On top of an underwater vehicle's 110 mm round hull stands a flooded box, 350 mm long and 64 mm wide, by which the 9 kg boat is also lifted. This part is the box's left wall. Heights are from the hull's axis and lengths from the box's front. A lid lies on the wall at 130 mm, and end plates 59 mm wide stand between the two walls. A plain bush of 10 mm outside diameter, for the steering planes' shaft, sits at 135 mm along and 87 mm high, and can be loaded with 109 N. A switch socket with a 15 mm spigot sits at 286 mm along and 64 mm high. A bonded strip backs the wall at its foot, and its top leans on a strip under the lid. The wall sees sun, salt water and a hand's grip of about 110 N, but no water pressure. Make five a year.

With water on both sides, this wall only has to stand handling and hold two fittings. I rout it from 2.5 mm ABS sheet, which bonds well and takes paint. The end plates' width and the box's width leave exactly that thickness.

The foot is bevelled at 30°, so it lies close to the round hull: its inner edge is 46.4 mm high and its outer edge 45.0 mm.

The bush is pressed into a 10 mm hole. Its 109 N gives 109 ÷ (10 × 2.5) = 4.4 MPa on the sheet. The socket's hole is 15.1 mm, which leaves a little room for cement.

A plain flat wall bends when gripped. I estimate 1.4 mm at 110 N with the strips behind it, still to be tested. Thicker sheet would be stiffer, but would no longer fit the 59 mm end plates.

CAD program (FreeCAD, mm):

```python
"""Port sail side."""

import math
import FreeCAD as App
import Part
from FreeCAD import Vector

BUSH_D = 10
HULL_R = 55
SAIL_S, SAIL_L, SAIL_W, SAIL_TOP = 310, 350, 64, 132
SHEET_T = 2.5
LID_T = 2
SAIL_IN = SAIL_W / 2 - SHEET_T
SAIL_FOOT = math.sqrt(HULL_R**2 - SAIL_IN**2)
SAIL_BEVEL = 30
WALL_TOP = SAIL_TOP - LID_T
KEY_S = 596
KEY_H = 64
KEY_SEAT_D = 15.1
PLANE_S = 445
PLANE_H = 87
BEVEL_DROP = SHEET_T * math.tan(math.radians(SAIL_BEVEL))


def hole(x, y, d):
    """A cutter through the sheet."""
    return Part.makeCylinder(d / 2, SHEET_T + 2, Vector(x, y, -1))


def sail_side(hand):
    """x along the hull, forward from the wall's mid-length (175 mm behind the box's front), y the height, z inward from the outer face. The foot is bevelled to lie on the tube."""
    x = -SAIL_L / 2
    profile = Part.makePolygon([
        Vector(x, SAIL_FOOT - BEVEL_DROP, 0),
        Vector(x, WALL_TOP, 0),
        Vector(x, WALL_TOP, SHEET_T),
        Vector(x, SAIL_FOOT, SHEET_T),
        Vector(x, SAIL_FOOT - BEVEL_DROP, 0),
    ])
    side = Part.Face(profile).extrude(Vector(SAIL_L, 0, 0))
    return side.cut(hole(hand * SIDE_BUSH_X, PLANE_H, BUSH_D))


SIDE_BUSH_X = SAIL_S + SAIL_L / 2 - PLANE_S
KEY_AT = (SAIL_S + SAIL_L / 2 - KEY_S, KEY_H)

side = sail_side(1).cut(hole(*KEY_AT, KEY_SEAT_D))

result = side
Part.show(result)
```
